The battery of an indoor robot slides out to the rear on this part, over a flat steel plate, and is then lifted away by the part's two ends.

- Datum: a fixed shoulder screw in the plate, x = 0, y = 0, with y to the rear. Shoulder 5 mm in diameter and 3.3 mm high, head 13 mm. It must hold the front end down and release it by a rearward pull.
- Battery: 9 kg, 160 mm wide, from y = 16 to 266, edges rounded 4 mm.
- Two hold-down straps with clearance holes for M4 are fixed at x = ±40, y = 0 and 282.
- A rear panel's foot with the same holes is fixed at x = ±40, y = 354.
- Nothing may project below: the part slides on its underside.
- Room: 168 mm wide, from y = −15 to 389.
- Dry indoor air; 1,200 a year.

I make a shallow channel from 2 mm DC01 steel, laser-cut, bent twice and zinc plated. Inside it is 161 mm wide, so the battery has 0.5 mm each side.

The 20 mm lips locate the battery and stiffen the tray when it is carried. Held at its ends under 88 N, a flat sheet would sag about 3 mm; with the lips it sags less than 0.1 mm.

The front edge has a mouth 22 mm wide that narrows to a 5.5 mm slot. It finds the 5 mm shoulder without being seen. The screw's head then lies over the 2 mm sheet with 1.3 mm of play, so that end needs no tool.

Six 4 mm holes take self-clinching studs, which finish flush underneath and let the tray slide.

CAD program (CadQuery, mm):

```python
"""Battery tray. The mouth at its front finds a shoulder screw in the bottom plate, which holds that end.
The program's y = 0 lies 116 mm behind that screw, so each y here is 116 less than in the brief."""

import cadquery as cq

SHOULDER_D = 5
BATTERY, BATTERY_Y = (160, 250, 130), 25
TRAY_T, TRAY_Y, TRAY_LIP, TRAY_PIN_Y, TRAY_MOUTH = 2, (-128, 268), 20, -116, 22
STRAP_X = 40
STRAP_SCREW_Y = 141
SERVICE_STUD_Y = 238


def four(x, y):
    return [(x, -y), (x, y), (-x, y), (-x, -y)]


TRAY_INSIDE = BATTERY[0] + 1
TRAY_STUDS = [(x, BATTERY_Y + y) for x, y in four(STRAP_X, STRAP_SCREW_Y)] + [(s * STRAP_X, SERVICE_STUD_Y) for s in (1, -1)]

front, rear = TRAY_Y
slot = SHOULDER_D / 2 + 0.25

# Folded sheet with an inside radius of TRAY_T
inside = (
    cq.Workplane("XY", origin=(0, front, TRAY_T))
    .box(TRAY_INSIDE, rear - front, TRAY_LIP, centered=(True, False, False))
    .edges("|Y and <Z")
    .fillet(TRAY_T)
)
tray = (
    cq.Workplane("XY", origin=(0, front, 0))
    .box(TRAY_INSIDE + 2 * TRAY_T, rear - front, TRAY_LIP, centered=(True, False, False))
    .edges("|Y and <Z")
    .fillet(2 * TRAY_T)
    .cut(inside)
)

mouth = (
    cq.Workplane("XY")
    .moveTo(-slot, TRAY_PIN_Y + 1)
    .lineTo(-slot, TRAY_PIN_Y - 3)
    .lineTo(-TRAY_MOUTH / 2, front)
    .lineTo(TRAY_MOUTH / 2, front)
    .lineTo(slot, TRAY_PIN_Y - 3)
    .lineTo(slot, TRAY_PIN_Y + 1)
    .threePointArc((0, TRAY_PIN_Y + 1 + slot), (-slot, TRAY_PIN_Y + 1))
    .close()
    .extrude(TRAY_T)
)
studs = cq.Workplane("XY").pushPoints(TRAY_STUDS).circle(2).extrude(TRAY_T)

result = tray.cut(mouth).cut(studs)
```
